- Links 18 stator coils to three phase leads: three coils in series, two groups to a phase, phases in star. 15.5 A rms a phase, 45 A for seconds.
- Datum: motor axis, X towards the lead exit, Z from this part towards the coils. Teeth stand at 10°, 30° and so on.
- Wire ends: 36, of 1.0 mm copper, parallel to the axis. With its tooth turned onto X, each pair is at (35.7, -3.95) and (43.4, 5.57), up to 0.2 mm off. All enter at once.
- Leads: side by side at y = 1.15, 3.7 and 6.25, in a sleeve 8.5 mm wide that ends at x = 42.6, level with this part. Their stripped ends are soldered flat onto lands on the face away from the coils.
- Surroundings: cast in a resin ring, 68 mm inside and 91.5 mm outside, poured after soldering. Air and resin must get past this part.
- One for each stator, 3,000 a year.

A printed board replaces 18 coils' worth of hand-made links. It is 1 mm FR4 with copper in several layers, drilled and routed.

The ring is 90 mm outside and 69.4 mm inside. That leaves at least 0.6 mm for resin at both edges, even with the resin's draft, and about 0.5 mm of board beyond the outermost and innermost wire holes. Those holes are 1.4 mm, so a 1.0 mm wire may stand 0.2 mm off its place and still enter.

The sleeve lies at the board's own level, so a notch 8.7 mm wide, centred on y = 3.7, makes room for it and reaches in to x = 41.4. Inward of the notch, three plated 1.5 mm holes at x = 37.8 take each lead's current to its inner layer.

Seventeen more 1.5 mm holes, at radius 39.8 between the teeth, let air and resin through. The eighteenth place is at the lead exit and stays closed.

CAD program (build123d, mm):

```python
"""Ring board. Links the coils: three in series, two such groups to a phase, the phases in star."""

from math import cos, radians, sin
from build123d import *

TEETH = 18
TOOTH_ANGLE = 360 / TEETH
HALF = TOOTH_ANGLE / 2
WIRE_D, WIRE_PITCH = 1.0, 1.06  # bare copper; over its grade 1 enamel of class 180
LAYERS = 3
LINED_W = 5.9
CROSS_BUILD = WIRE_D + (LAYERS - 1) * WIRE_PITCH  # on the side where the turns change lanes
START = (35.7, -3.95)  # both wire ends stand in grooves of the lower insulator, and go straight on through the board
FINISH = (43.4, LINED_W / 2 + CROSS_BUILD - WIRE_D / 2)
TOOTH_ANGLES = [HALF + k * TOOTH_ANGLE for k in range(TEETH)]
BOARD_OD, BOARD_ID, BOARD_T = 90, 69.4, 1.0
BOARD_NOTCH_X, BOARD_NOTCH_W, BOARD_NOTCH_R = 41.4, 8.7, 0.5  # the sleeve lies in it
TAIL_HOLE_D = 1.4  # all 36 wire ends enter at once, each up to 0.2 off its place
LEAD_HOLE_D, LEAD_HOLE_X = 1.5, 37.8  # plated, from each lead's land to its ring
VENT_D, VENT_AT = 1.5, 39.8  # air and resin pass the board over each slot but the one at the lead exit
LEAD_PITCH = 2.55
ROOT_Y = 3.7


def turned(point, angle):
    """A point in the plane, turned about the motor's axis."""
    x, y, a = point[0], point[1], radians(angle)
    return (x * cos(a) - y * sin(a), x * sin(a) + y * cos(a))


TAILS = (START, FINISH)
LEAD_YS = {"U": ROOT_Y - LEAD_PITCH, "V": ROOT_Y, "W": ROOT_Y + LEAD_PITCH}
VENTS = [turned((VENT_AT, 0), angle + HALF) for angle in TOOTH_ANGLES[:-1]]

with BuildPart() as board:
    with BuildSketch():
        Circle(BOARD_OD / 2)
        Circle(BOARD_ID / 2, mode=Mode.SUBTRACT)
        with Locations((BOARD_NOTCH_X, ROOT_Y)):
            RectangleRounded(BOARD_OD - BOARD_ID, BOARD_NOTCH_W, BOARD_NOTCH_R, align=(Align.MIN, Align.CENTER), mode=Mode.SUBTRACT)
    extrude(amount=BOARD_T)
    with Locations(*[turned(tail, angle) for angle in TOOTH_ANGLES for tail in TAILS]):
        Hole(TAIL_HOLE_D / 2)
    with Locations(*[(LEAD_HOLE_X, y) for y in LEAD_YS.values()]):
        Hole(LEAD_HOLE_D / 2)
    with Locations(*VENTS):
        Hole(VENT_D / 2)

result = board.part
```
